A welding torch hangs on a round rod, 20 mm thick. This part holds the rod on a carriage's bracket and lets the welder slide and turn it by hand, without tools. 400 a year.

Datum: the rod's axis and the bracket's inner face.

- The bracket is a 10 mm plate, square to the rod. Its edge ends 13.1 mm from the rod's axis.
- Three M5 screws come through the plate: two at 20 mm from the axis, 8 mm above and below it, and one at 37 mm, level with it. They reach 12 mm past the inner face.
- A hand lever with an M6 stud 28 mm long does the clamping, from below.
- Nothing may stand out past the plate's outer face.

The torch weighs 15 N. It hangs up to 156 mm along the rod from the bracket's inner face, on the plate's outer side, and 35 mm to the rod's side. Spatter and dust are normal.

A split block grips the rod all round and frees it with a quarter turn of the lever. It is milled from 6061-T6, and the slit is cut last, so that the bore is reamed in solid metal.

The block is 30 mm square in section, which leaves 5 mm of wall above and below the bore. Beside the plate's edge the wall is 13 − 10 = 3 mm, over 10 mm of the bore's length. The rod gets 30 mm of support against the torch's 15 × (156 + 5) = 2.4 N m about the middle of the bore. A step 10 mm deep laps over the plate, so the bore keeps its full length and the outer faces end flush. Behind the step 20 mm of metal takes the M5 threads, tapped 14 mm deep.

The slit is 2 mm wide and opens away from the bracket. The M6 stud crosses it 18.5 mm from the axis, free in the lower ear and threaded in the upper.

Taken at its neck, the torch's weight twists the rod with 15 × 35 = 0.5 N m. With 1 kN in the stud, friction holds about 2 × 0.15 × 1,000 × 0.01 = 3 N m.

CAD program (CadQuery, mm):

```python
"""Rod clamp. The origin is on the rod's axis, halfway along the bore; x runs along the rod.

The bracket's inner face is at x = -5, its outer face at x = -15.
"""

from math import radians, tan
import cadquery as cq

PITCH = {5: 0.8}
CLEAR = {6: 6.6}
DRILL_POINT = 140
SLIT = 2

BRACKET_T = 10
ROD_D = 20
CLAMP_SIZE, CLAMP_FROM, CLAMP_STEP, CLAMP_TO, CLAMP_SCREW = 30, -45, -13, 26, 18.5
CLAMP_SCREWS = [(-20, 8), (-20, -8), (-37, 0)]


def tapped(size, depth):
    """The cutter for a blind tapped hole, from its mouth at the origin along x."""
    r = size / 2
    core, deep = r - PITCH[size] / 2, depth + 2 * PITCH[size]
    tip = deep + core / tan(radians(DRILL_POINT / 2))
    return (
        cq.Workplane("XY")
        .polyline([(0, 0), (0, r), (depth, r), (depth, core), (deep, core), (tip, 0)])
        .close()
        .revolve(360, (0, 0, 0), (1, 0, 0))
    )


half = CLAMP_SIZE / 2

part = (
    cq.Workplane("XY", origin=(0, (CLAMP_FROM + CLAMP_TO) / 2, 0))
    .box(CLAMP_SIZE, CLAMP_TO - CLAMP_FROM, CLAMP_SIZE)
    .edges("|X")
    .fillet(1)
)

# room for the bracket
part = part.cut(
    cq.Workplane("XY", origin=(-half, CLAMP_FROM, -half))
    .box(BRACKET_T, CLAMP_STEP - CLAMP_FROM, CLAMP_SIZE, centered=False)
)

# reamed rod bore, with a 90 degree lead-in
part = part.copyWorkplane(cq.Workplane("YZ", origin=(half, 0, 0))).cskHole(ROD_D, ROD_D + 0.8, 90)

# bracket screws
for y, z in CLAMP_SCREWS:
    part = part.cut(tapped(5, 14).translate((BRACKET_T - half, y, z)))

# pinch screw across the slit: clear in the ear under the lever, tapped in the other
part = (
    part.copyWorkplane(cq.Workplane("XY", origin=(0, CLAMP_SCREW, half)))
    .hole(6)
    .copyWorkplane(cq.Workplane("XY", origin=(0, CLAMP_SCREW, 0)))
    .hole(CLEAR[6])
)

result = part.cut(
    cq.Workplane("XY").box(CLAMP_SIZE, CLAMP_TO, SLIT, centered=(True, False, True))
)
```
